- One third of a horizontal ring that carries downward-looking clearance sensors and ties six columns together.
- Datum: the ring's centre, with angles from one end of the segment. It covers 120°.
- It hangs from columns, whose feet lie on its top at 26° and 86°. Each needs four M6 threads at radii 589 and 607 mm, 26 mm either side of its line.
- On each of those lines a sensor bracket needs M4 threads at radius 635 mm, 66 mm either side. The sensor above looks down at radius 682 mm through a free area of at least 30 × 70 mm.
- Splice plates join the ends with one M5 screw each, at radius 729 mm and 1.4° from the end.
- Measuring modules need a free radius of 705 mm except within 14° of the column lines.
- Load: a 200 N sideways knock anywhere.
- Six a year.

Everything mates on one plane, so this is a flat plate: 12 mm 6061-T6, laser-cut, tapped and anodised. Thirds nest far closer in a sheet than a closed ring of 1.5 m.

The band runs from radius 711 to 747 mm, which leaves the modules 6 mm beyond the space they need. At each column a lobe reaches in to radius 565 mm to take the column's foot and the sensor bracket. A 36 × 110 mm window in it lets the sensor look down.

The worst knock lands at a free end, about 280 mm from the nearest lobe. The stress there is 200 × 280 / (12 × 36² / 6) = 22 MPa. The thickness also gives the M6 threads two diameters of length, so no inserts or nuts are needed. Each end is cut 0.02° short, which leaves about 0.5 mm between neighbouring segments.

The part in FreeCAD (millimetres):

```python
"""Ring segment. Its first end lies at -4 degrees, so angles here are 4 less than those measured from that end. Its underside is at z = 0."""

import math
import FreeCAD as App
import Part
from FreeCAD import Vector

ORIGIN = Vector(0, 0, 0)
UP = Vector(0, 0, 1)


def polar(radius, angle, z=0):
    return Vector(radius * math.cos(math.radians(angle)), radius * math.sin(math.radians(angle)), z)


def grid(x, y, z=0, centre=(0, 0)):
    return [Vector(centre[0] + i * x, centre[1] + j * y, z) for i in (-1, 1) for j in (-1, 1)]


def turned(point, angle):
    return App.Rotation(UP, angle).multVec(point)


SECTOR_ANGLE = 60
COLUMN_ANGLE = 22
RING_THICK, RING_OUT = 12, 747
RING_IN, RING_START = 711, -4
COLUMN_FOOT_SCREWS = grid(9, 26, 0, (598, 0))
LOBE = [(565, -45), (622, -45), (622, -112), (700, -152), (720, -152), (720, 152), (700, 152), (622, 112), (622, 45), (565, 45)]
SPLICE_SCREWS = [polar((RING_IN + RING_OUT) / 2, a) for a in (-1.4, 1.4)]
POD_X = 654
POD = (56, 150, 28)
POD_WINDOW = (36, 110)
POD_FOOT_SCREWS = [(-19, y, 0) for y in (-66, 66)]


def bore(shape, points, d, depth):
    return shape.cut([Part.makeCylinder(d / 2, depth, p) for p in points])


def outline(points):
    return Part.Face(Part.makePolygon(points + points[:1]))


def round_corners(shape, radius):
    """Fillet the upright edges of a plate."""
    return shape.makeFillet(radius, [e for e in shape.Edges if e.BoundBox.ZLength > 1])


def ring_sector(inner, outer, start, angle, thick):
    profile = outline([polar(inner, start), polar(outer, start), polar(outer, start, thick), polar(inner, start, thick)])
    return profile.revolve(ORIGIN, UP, angle)


lobe = round_corners(outline([Vector(x, y, 0) for x, y in LOBE]).extrude(UP * RING_THICK), 8)
window = Part.makeBox(POD_WINDOW[0], POD_WINDOW[1], RING_THICK,
                      Vector(POD_X + POD[0] / 2 - POD_WINDOW[0] / 2, -POD_WINDOW[1] / 2, 0))
lobe = lobe.cut(round_corners(window, 16))
lobe = bore(lobe, COLUMN_FOOT_SCREWS, 6, RING_THICK)
lobe = bore(lobe, [Vector(POD_X, 0, 0) + Vector(*p) for p in POD_FOOT_SCREWS], 4, RING_THICK)

part = ring_sector(RING_IN, RING_OUT, RING_START + 0.02, 2 * SECTOR_ANGLE - 0.04, RING_THICK)
for angle in (COLUMN_ANGLE, COLUMN_ANGLE + SECTOR_ANGLE):
    part = part.fuse(lobe.rotated(ORIGIN, UP, angle)).removeSplitter()
part = bore(part, [turned(SPLICE_SCREWS[1], RING_START), turned(SPLICE_SCREWS[0], RING_START + 2 * SECTOR_ANGLE)], 5, RING_THICK)

result = part
Part.show(result)
```
